Top plate of a robot cutting cart's fixture table. Origin on the centreline; y runs rearward.

- Fixture holes: 16 mm at 50.8 pitch.
- Load 2,500 N, anywhere.
- Ribs 8 thick below, at x ±254 and y −584, −279, 25, 330, 635. Their 25 mm tabs come up at x ±152, ±457 (cross ribs) and y −432, −127, 178, 483 (long ribs).
- Skirts' outer faces x ±508, rear end y 686.
- Six M10 hold-down screws, flush: x ±356, y −533, −25, 584.
- Robot foot, 200 diameter, at y 572; its plugs, 140 wide, leave rearward.
- Slag opening at least 200 × 400, centred y −347.
- Threads: tray M6 (±250, −611/−81), (±152, −674/−18); gantry M10 (±457, 365/397); terminals M6 (51, −610), (−356, −330), M8 (−305, −330), bare.
- People push the cart by its front.
- Sparks; 100 a year.

With this many holes in one flat piece, laser-cut plate is the obvious start. I take 10 mm S235, which gives the M10 gantry bolts a full diameter of thread.

The worst load is at the front edge. It bows out to y −790, about 200 mm beyond the last rib. 2,500 × 200 over a 400 mm strip less eight holes is 110 MPa; with the openings near it, this edge still needs a load test.

Fixture holes sit half a pitch off the ribs' lines, so pins never meet a rib. I leave out those that would break into the foot's notch, the slag opening or the hand slots. The notch has a 115 mm radius, 15 mm clear of the foot, and runs out 190 mm wide to the rear so that the plugs stay reachable. The slag opening is 240 × 445 mm.

Tab slots have 0.4 mm of play, and the ribs are welded there. Hold-down screws are countersunk. Two slots 42 mm wide at the front serve as handles. Edges that hands meet are broken 0.3 mm, and the plate is blackened, not painted, with its terminals bare.

CAD program (CadQuery, mm):

```python
"""Table top."""

import math
import cadquery as cq

PLATE = 10
EDGE_BREAK, CORNER_R = 0.3, 2  # of the cut edges and corners that a hand meets
DRAW_X = 120
DRAW_Y = (-570, -125)
TABLE_X, TABLE_Y, TABLE_BOW = 508, 686, -790
GRID, GRID_D = 50.8, 16  # 16 mm fixture system
RIB_T, RIB_X, RIB_Y = 8, 5 * GRID, [(0.5 + 6 * k) * GRID for k in range(-2, 3)]
TAB = 25
TAB_X = (3 * GRID, 9 * GRID)
TAB_Y = [(3.5 + 6 * k) * GRID for k in range(-2, 2)]
TAB_PLAY = 0.4
NOTCH_R, NOTCH_X = 115, 95
HAND_SLOT = ((290, -700), (445, -652), 42)
TABLE_SCREWS = [(x * GRID, y * GRID) for x in (-7, 7) for y in (-10.5, -0.5, 11.5)]
TRAY_X = 236
TRAY_Y = -346
TRAY_L = 628
TRAY_SIDE_SCREWS = 265
TRAY_END_SCREWS = 152
POST_Y = 7.5 * GRID
ARM_Y = 572
CLEAR = {2: 2.4, 2.5: 2.9, 3: 3.4, 4: 4.5, 5: 5.5, 6: 6.6, 8: 9, 10: 11, 12: 13.5}


def corners(w, h, at=(0, 0)):
    return [(at[0] + i * w / 2, at[1] + j * h / 2) for i in (-1, 1) for j in (-1, 1)]


SINK = 2.26  # a countersink's mouth, in diameters of its ISO 10642 screw


def bowed(half, rear, front, apex):
    """A plate's outline with a front edge that bows out."""
    return (
        cq.Workplane("XY")
        .moveTo(half, front)
        .lineTo(half, rear)
        .lineTo(-half, rear)
        .lineTo(-half, front)
        .threePointArc((0, apex), (half, front))
        .close()
    )


WORK_AT, TABLE_PE_AT = (-6 * GRID, -6.5 * GRID), (-7 * GRID, -6.5 * GRID)  # bare spots under the table for work lead and earth


def draught_mouth():
    return (
        cq.Workplane("XY")
        .box(2 * DRAW_X, DRAW_Y[1] - DRAW_Y[0], PLATE, centered=(True, True, False))
        .edges("|Z")
        .fillet(10)
        .translate((0, sum(DRAW_Y) / 2, 0))
    )


SIDE_SCREWS = corners(2 * (TRAY_X + 14), 2 * TRAY_SIDE_SCREWS, (0, TRAY_Y))
END_SCREWS = corners(2 * TRAY_END_SCREWS, TRAY_L + 28, (0, TRAY_Y))
FOOT_BOLTS = corners(18 * GRID, 32, (0, POST_Y))


def grid_holes():
    """The fixture grid, less what the arm's notch, the draught mouth, the hand slots and the bow take away."""
    def free(x, y):
        notch = math.hypot(x, y - ARM_Y) < NOTCH_R + GRID_D + 4 or y > ARM_Y and abs(x) < NOTCH_X + GRID_D + 4
        mouth = abs(x) < DRAW_X + GRID_D + 4 and DRAW_Y[0] - GRID_D - 4 < y < DRAW_Y[1] + GRID_D + 4
        return not (notch or mouth or y < -TABLE_Y + GRID and abs(x) > HAND_SLOT[0][0] - GRID)
    return [(x, y) for y in (GRID * j for j in range(-14, 14)) for x in (GRID * (i + 0.5) for i in range(-10, 10)) if free(x, y)]


STRAP_AT = (GRID, -12 * GRID)  # a copper strap takes the cutting current from the tray's rim to a bare spot on the table

# plate with the arm's notch
notch_y = ARM_Y + math.sqrt(NOTCH_R**2 - NOTCH_X**2)
top = (
    bowed(TABLE_X, TABLE_Y, -TABLE_Y, TABLE_BOW)
    .extrude(PLATE)
    .moveTo(-NOTCH_X, notch_y)
    .threePointArc((0, ARM_Y - NOTCH_R), (NOTCH_X, notch_y))
    .lineTo(NOTCH_X, ARM_Y + TABLE_Y)
    .lineTo(-NOTCH_X, ARM_Y + TABLE_Y)
    .close()
    .cutBlind(PLATE)
    .edges("|Z")
    .fillet(CORNER_R)
    .cut(draught_mouth())
)

# hand slots
(xa, ya), (xb, yb), width = HAND_SLOT
slot_length = math.hypot(xb - xa, yb - ya) + width
slot_angle = math.degrees(math.atan2(yb - ya, xb - xa))
for side in (-1, 1):
    top = (
        top.pushPoints([(side * (xa + xb) / 2, (ya + yb) / 2)])
        .slot2D(slot_length, width, side * slot_angle)
        .cutBlind(PLATE)
    )

top = top.faces("|Z").edges().chamfer(EDGE_BREAK)

# slots for the ribs' tabs
top = (
    top.pushPoints([(side * x, y) for side in (-1, 1) for x in TAB_X for y in RIB_Y])
    .rect(TAB + TAB_PLAY, RIB_T + TAB_PLAY)
    .cutBlind(PLATE)
    .pushPoints([(side * RIB_X, y) for side in (-1, 1) for y in TAB_Y])
    .rect(RIB_T + TAB_PLAY, TAB + TAB_PLAY)
    .cutBlind(PLATE)
)

for points, d in (([*SIDE_SCREWS, *END_SCREWS, STRAP_AT, TABLE_PE_AT], 6), ([WORK_AT], 8), (FOOT_BOLTS, 10), (grid_holes(), GRID_D)):
    top = top.pushPoints(points).circle(d / 2).cutBlind(PLATE)

result = (
    top.copyWorkplane(cq.Workplane("XY", origin=(0, 0, PLATE)))
    .pushPoints(TABLE_SCREWS)
    .cskHole(CLEAR[10], SINK * 10, 90)
)
```
